Forty a year are needed of a mount that carries an upright geared motor over a rack and lets its backlash be set.

Datum: the motor's axis; x along the rack, y toward it.
- Gear unit above: spigot 160, four M12 threads 22 deep at ±76, ±76; 250 square.
- Carrier below: flat, with an opening of 174 and four M16 threads at x ±160, y ±80.
- Adjustment: at least 5 mm each way along y. A screw in a lug, whose face is at y -130 and whose top is 37 above the mount's underside, pushes the mount toward the rack.
- Nothing may stand out below the mount: it lies flat on the carrier.
- Load: 16.2 kN along x at peak and with it 5.9 kN away from the rack, both at y 40, 131 below the gear unit's face. The drive weighs 157 kg.
- Dusty hall, frequent reversals.

The mount must centre the gear unit, slide, and then hold by friction. I take S355 plate, laser-cut and ground on both faces to 24.5. The spigot seat, screw holes and slots are milled in one set-up, so the slots run true to the gear's axis.

The plate is 380 x 240. Its length puts the clamping screws outside the 250 gear unit, where a spanner reaches them; its width leaves 10 to the lug. The gear unit overhangs the plate by 5 and the lug stands 12.5 above the plate, so the drive can move back only 5: just enough, if the lug is welded no nearer. Slots of 28 x 18 let an M16 screw shift 6 each way.

The M12 heads are sunk 13 deep from below, so the underside stays flat and 11.5 of steel remains under them.

Four M16 screws at about 80 kN each hold 4 x 80 x 0.12 = 38 kN by friction, 9.6 each. The two forces together make 17.2 kN, or 4.3 a screw; the twist of 16.2 x 0.04 = 0.65 kN m about the axis adds 0.9 at each screw, 179 out. That is 5.2 at most, so the mount holds. The tilting moment of 16.2 x 0.131 = 2.1 kN m adds 3.3 kN to each screw of a pair 320 away, and 5.9 x 0.131 = 0.77 kN m adds 2.4 kN to each of a pair 160 away.

The part in build123d (millimetres):

```python
"""Drive plate."""

from functools import cache
from build123d import *

SIDES = (-1, 1)


def grid(xs, ys, at=(0, 0)):
    return [(at[0] + x, at[1] + y) for x in xs for y in ys]


def both(*sizes):
    return sorted(side * size for size in sizes for side in SIDES)


GRIND = 0.5  # what grinding both faces takes off a plate or flat
CLEAR = {4: 4.5, 6: 6.6, 8: 9, 10: 11, 12: 13.5, 16: 17.5, 20: 22, 36: 39}  # ISO 273, medium
COUNTERBORE = {10: (18, 11), 12: (20, 13), 16: (26, 17)}  # DIN 974
PLATE_R = 20
REDUCER_SPIGOT = 160
REDUCER_SCREWS = grid(both(76), both(76))
DRIVE_PLATE_L, DRIVE_PLATE_W, DRIVE_PLATE_T = 380, 240, 25 - GRIND
DRIVE_SLOTS, SLOT_L, SLOT_W = grid(both(160), both(80)), 28, 18


def drill(points, d, z, depth=None):
    """Holes down from height z, in the piece being built."""
    with Locations(*[(x, y, z) for x, y in points]):
        Hole(d / 2, depth)


def counterbore(points, screw, z):
    with Locations(*[(x, y, z) for x, y in points]):
        CounterBoreHole(CLEAR[screw] / 2, COUNTERBORE[screw][0] / 2, COUNTERBORE[screw][1])


def outline(corners, radius=0, plane=Plane.XY):
    with BuildSketch(plane) as sketch:
        Polygon(*corners, align=None)
        if radius:
            fillet(sketch.vertices(), radius)
    return sketch.sketch


def panel(x0, x1, y0, y1, radius=PLATE_R):
    return outline([(x0, y0), (x1, y0), (x1, y1), (x0, y1)], radius)


def slotted_plate(length, width, spigot, slots):
    """Centres a reducer, and slides along y toward the rack."""
    with BuildPart() as part:
        extrude(panel(-length / 2, length / 2, -width / 2, width / 2), DRIVE_PLATE_T)
        drill([(0, 0)], spigot, DRIVE_PLATE_T)
        with BuildSketch():
            with Locations(*slots):
                SlotOverall(SLOT_L, SLOT_W, rotation=90)
        extrude(amount=DRIVE_PLATE_T, mode=Mode.SUBTRACT)
    return part.part


@cache
def make_drive_plate():
    """Drawn underside up: the reducer's screws are sunk from this side."""
    with BuildPart() as drive_plate:
        add(slotted_plate(DRIVE_PLATE_L, DRIVE_PLATE_W, REDUCER_SPIGOT, DRIVE_SLOTS))
        counterbore(REDUCER_SCREWS, 12, DRIVE_PLATE_T)
    return drive_plate.part


result = make_drive_plate()
```
